Design the link between a motor and the stirrer shaft that hangs from it. The shaft has no bearing of its own, so this link alone must keep it straight: its propeller turns 119 mm below the shaft's shoulder.

Measure downward from the motor's mounting face. The motor's shaft is 4.97 mm thick and ends at 18 mm. The stirrer's upper end is also 4.97 mm thick and 12 mm long, and should butt against it; below, at 30 mm, the shaft steps out to 6 mm. The motor's bracket fills the first 2 mm, with a 14 mm hole round the shaft. The head's floor plate is at 36 mm. Tools can reach in from the right-hand side.

The motor gives at most 18 W at 2,600 rpm. The propeller drives water down, so it pushes the shaft up. The air is warm and can be damp. The shaft must come off for service. We make 2,000 heads a year.

Straightness matters most here, so both shafts sit in one through bore of 5 mm, reamed in a single pass. With 0.03 mm of play on each shaft, the propeller can stray by about 0.03 / 12 x 125 + 0.03 / 14 x 138 = 0.6 mm.

The part is turned from stainless 303, which cuts freely and resists the damp air. It is 26 mm long: 12 mm for the stirrer and 14 mm for the motor's shaft. Its lower face meets the stirrer's shoulder. The propeller's upward push passes where the two shafts butt, so the screws needn't carry it.

The torque is 18 W / 272 rad/s = 66 N·mm, or 66 / 2.5 = 26 N at the shaft's surface. One M3 set screw on each shaft holds this by friction. They sit 7 and 20 mm from the lower end, near the middle of each shaft's seat, and on the same side, where a key can reach them. The outside diameter of 12 mm leaves 3.5 mm of wall for their threads.

The model, in CadQuery:

```python
"""Coupling. Joins motor and shaft.

Its lower face is at z = 0, 30 mm below the motor's mounting face, and z points up to the motor.
"""

import cadquery as cq

EDGE_BREAK = 0.5
MOTOR_SHAFT_D = 5
COUPLING_D, COUPLING_L, SET_SCREW_ZS = 12, 26, (7, 20)

set_screw_holes = (
    cq.Workplane("YZ")
    .pushPoints([(0, z) for z in SET_SCREW_ZS])
    .circle(1.5)
    .extrude(COUPLING_D)
)

coupling = (
    cq.Workplane("XY")
    .circle(COUPLING_D / 2)
    .extrude(COUPLING_L)
    .faces(">Z")
    .edges()
    .chamfer(EDGE_BREAK)
    .faces(">Z")
    .workplane()
    .hole(MOTOR_SHAFT_D)
    .cut(set_screw_holes)
)

result = coupling
```
